- Takes the ends of two M8 bolts that clamp a column to the hollow aluminium side of a machine base.
- Datum: midpoint between the two bolts, on the side's inner face.
- Bolts: 59 apart, one above the other; they come 11.5 out of the inner face.
- The base side has walls of 4, stiffened by webs, also of 4, at 17.5 below and 18.5 above the datum.
- A ledge overhangs 37.5 above the datum. A cable sleeve passes 13.4 to one side, and the next pair of bolts is 36 to the other.
- Load: about 10 kN of clamping in each bolt.
- The fitter reaches in with one hand and cannot hold a spanner there.
- 1,200 a year.

The 4 mm wall is only half a bolt diameter thick, too little for an M8 thread. A steel bar behind it gives the threads and spreads the load.

The bar is 12 thick, so the bolts engage over 11.5, nearly one and a half diameters. At 74 long it crosses both webs and ends 0.5 under the ledge. At 25 wide it passes the cable sleeve by 0.9. Two bolts at 10 kN press it on with 20,000 / (74 × 25 − 2 × 64) = 12 MPa on average, but behind its wall the side is hollow. If the webs take it all, they see 20,000 / (2 × 4 × 25) = 100 MPa; the side's 6063-T6 yields at about 170. The bolts sit up to 12 outside the webs, which bends the bar with 10,000 × 12 / (25 × 12² / 6) = 200 MPa at most; its mild steel, S235, yields at 235.

With both threads in one piece, each bolt stops the bar from turning while the other is tightened, so no spanner is needed inside.

It is sawn from flat bar, drilled and tapped in a jig, and zinc-plated against rust.

The part in build123d (millimetres):

```python
"""Nut bar, drawn lying down: x is up in the machine, and z runs from the base side's inner face into the base."""

from collections import namedtuple
from math import radians, tan
from build123d import *

PZ = (0, 0, 1)
NZ = (0, 0, -1)
BOTH = LEFT, RIGHT = -1, 1
CUT = Mode.SUBTRACT
PITCH = {3: 0.5, 4: 0.7, 5: 0.8, 6: 1, 8: 1.25}
TAP_DRILL = {3: 2.5, 4: 3.3, 5: 4.2, 6: 5, 8: 6.8}
CLEARANCE = {3: 3.4, 4: 4.5, 5: 5.5, 6: 6.6, 8: 9}
COUNTERBORE = {3: 6, 4: 7.5, 5: 9.5, 6: 11, 8: 14}
COUNTERSINK = {3: 6.72, 4: 8.96}  # ISO 10642
REAMER_ROOM = 0.6
SIDE_BOLT_Z = (38, 97)
Holes = namedtuple("Holes", "kind size at way depth sink", defaults=[0])


def pair(w, y=0, z=0):
    return [(s * w / 2, y, z) for s in BOTH]


NUT_BAR, NUT_BAR_SCREWS = (74, 25, 12), SIDE_BOLT_Z[1] - SIDE_BOLT_Z[0]  # it stands across the webs of the hollow side
NUT_BAR_HOLES = [Holes("tapped", 8, pair(NUT_BAR_SCREWS, 0, NUT_BAR[2]), NZ, NUT_BAR[2])]


def rod(d, z0, z1, at=((0, 0, 0),), way=PZ, mode=Mode.ADD, d1=None):
    """Cylinders, or cones that end at d1, from z0 to z1 along a way from each point."""
    with Locations(*[Plane(Vector(p) + Vector(way) * z0, z_dir=way) for p in at]):
        if d1 is None:
            Cylinder(d / 2, z1 - z0, align=(Align.CENTER, Align.CENTER, Align.MIN), mode=mode)
        else:
            Cone(d / 2, d1 / 2, z1 - z0, align=(Align.CENTER, Align.CENTER, Align.MIN), mode=mode)


def pilot_depth(row):
    return row.depth + 3 * PITCH[row.size]


def drill(*rows):
    for row in rows:
        kind, size, at, way, depth, sink = row
        d = CLEARANCE[size] if kind in ("clear", "counterbored", "countersunk") else size
        rod(d, 0, depth, at, way, CUT)
        if kind == "counterbored":
            rod(COUNTERBORE[size], 0, sink, at, way, CUT)
        if kind == "countersunk":
            rod(COUNTERSINK[size], 0, (COUNTERSINK[size] - d) / 2, at, way, CUT, d)
        if kind in ("reamed", "doweled"):
            rod(d + 0.8, 0, 0.4, at, way, CUT, d)
        if kind == "doweled":
            d, depth = d - 0.2, depth + REAMER_ROOM
            rod(d, 0, depth, at, way, CUT)
        if kind in ("stopped", "doweled"):
            rod(d, depth, depth + d / 2 / tan(radians(59)), at, way, CUT, 0)
        if kind == "blind":
            rod(TAP_DRILL[size], depth, pilot_depth(row), at, way, CUT)


with BuildPart() as part:
    Box(*NUT_BAR, align=(Align.CENTER, Align.CENTER, Align.MIN))
    drill(*NUT_BAR_HOLES)

result = part.part
```
